- Covers the right side and the right half of the front of a robot's upright tool head.
- Datum: the middle of the frame's back, at its foot; sizes are forward, sideways, up.
- Frame: a channel 74 mm wide, 55 mm deep, 594 mm tall. Its right side has M3 threads at 5/22, 5/409 and 50/419 mm (forward/up) and M4 threads at 12/530 and 45/530.
- Foot block: front face 76 mm forward, M3 thread 32 mm sideways, 13 mm up. A chuck holder, 54 mm wide and centred, is bolted onto this face and reaches from below the foot to 34 mm up.
- Two carriage arms pass out through the front, up to 27 mm from the middle, and travel 100 mm up and down. A fixed strip between them ends 572 mm up.
- The opposite cover meets this one on the centre line and has the roof, whose top is 600 mm up.
- Hands touch the edges. The shop tumbles parts up to 150 mm; longer ones are brushed.
- 300 a year.

A side and half a front make an L, so one bend in 1 mm DC01 is enough. The side is 77 mm deep and 600 mm tall and lies flat on the frame, which carries it. The front flange stiffens the free edge.

The carriage arms need an opening, and so does the chuck holder at the foot. I cut the flange back to 28 mm from the middle, 1 mm clear of them, up to 572 mm, where the strip ends. Beside the opening a 10 mm wide edge remains, and it takes the screw into the foot. Above it the flange runs on to 0.2 mm short of the centre line, so the two covers meet with a narrow seam.

Holes of 3.4 and 4.5 mm match the frame's M3 and M4 threads, so brackets can be screwed on through the cover.

At 600 mm the piece is too long for the tumbler. Its outline is broken by 0.2 mm with a brush, and then it is zinc plated.

The part in OpenSCAD (millimetres):

```openscad
// Head cover right.

$fn = 96;

CLEAR_3 = 3.4;
CLEAR_4 = 4.5;
SEAM = 0.4;
EDGE_BREAK = 0.2;  // brushed onto the cut edges of pieces that are too large to tumble

HEAD_W = 76;
HEAD_D = 77;
HEAD_H = 600;
HEAD_T = 1;
WINDOW_W = 56;
WINDOW_TOP = 572;
HEAD_SCREWS = [[5, 22], [5, 409], [50, 419]];  // x, z
HEAD_FRONT_SCREWS = [[32, 13]];                // y, z
CONDUIT_SCREWS = [[12, 530], [45, 530]];       // x, z

BEND_R = 2 * HEAD_T;  // outside radius; the inside radius is one thickness
eps = 0.01;
over = 3;  // how far the edge cutters reach past the sheet

// The area behind the cover's skin, inset from the outside of the sheet.
module skin(inset, start) {
    hull() {
        translate([HEAD_D - BEND_R, HEAD_W / 2 - BEND_R]) circle(BEND_R - inset);
        translate([start, start]) square([HEAD_D - inset - start, 1]);
        translate([start, start]) square([1, HEAD_W / 2 - inset - start]);
    }
}

// The full body, with its outer edges broken at the top and bottom.
module body() {
    hull() {
        linear_extrude(HEAD_H) skin(EDGE_BREAK, -1);
        translate([0, 0, EDGE_BREAK])
            linear_extrude(HEAD_H - 2 * EDGE_BREAK) skin(0, -1);
    }
}

// The space inside the sheet, flared at the top and bottom to break the inner edges.
module inside() {
    translate([0, 0, -eps]) linear_extrude(HEAD_H + 2 * eps) skin(HEAD_T, -2);
    translate([0, 0, HEAD_H / 2])
        for (end = [0, 1])
            mirror([0, 0, end])
                hull() {
                    translate([0, 0, HEAD_H / 2])
                        linear_extrude(eps) skin(HEAD_T - EDGE_BREAK, -2);
                    translate([0, 0, HEAD_H / 2 - EDGE_BREAK])
                        linear_extrude(EDGE_BREAK + eps) skin(HEAD_T, -2);
                }
}

// Cuts a convex outline through a sheet on the XY plane and breaks the edges on both sides.
module cut_sheet() {
    translate([0, 0, -eps]) linear_extrude(HEAD_T + 2 * eps) children();
    translate([0, 0, HEAD_T / 2])
        for (face = [0, 1])
            mirror([0, 0, face])
                hull() {
                    translate([0, 0, HEAD_T / 2])
                        linear_extrude(eps) offset(delta = EDGE_BREAK) children();
                    translate([0, 0, HEAD_T / 2 - EDGE_BREAK])
                        linear_extrude(EDGE_BREAK + eps) children();
                }
}

module side_holes(spots, diameter) {
    for (spot = spots)
        translate([spot[0], HEAD_W / 2 + eps, spot[1]])
            rotate([90, 0, 0]) cylinder(d = diameter, h = HEAD_T + 2 * eps);
}

module front_holes(spots, diameter) {
    for (spot = spots)
        translate([HEAD_D - HEAD_T - eps, spot[0], spot[1]])
            rotate([0, 90, 0]) cylinder(d = diameter, h = HEAD_T + 2 * eps);
}

// A side cover with its front flange.
difference() {
    body();
    inside();

    // rear edge of the side
    translate([0, HEAD_W / 2, 0]) rotate([90, 0, 0])
        cut_sheet() translate([-over, -over]) square([over, HEAD_H + 2 * over]);

    // seam and window in the front flange
    translate([HEAD_D - HEAD_T, 0, 0]) rotate([90, 0, 90]) {
        cut_sheet() translate([-over, -over]) square([over + SEAM / 2, HEAD_H + 2 * over]);
        cut_sheet() translate([-over, -over]) square([over + WINDOW_W / 2, over + WINDOW_TOP]);
    }

    side_holes(HEAD_SCREWS, CLEAR_3);
    front_holes(HEAD_FRONT_SCREWS, CLEAR_3);
    side_holes(CONDUIT_SCREWS, CLEAR_4);
}
```
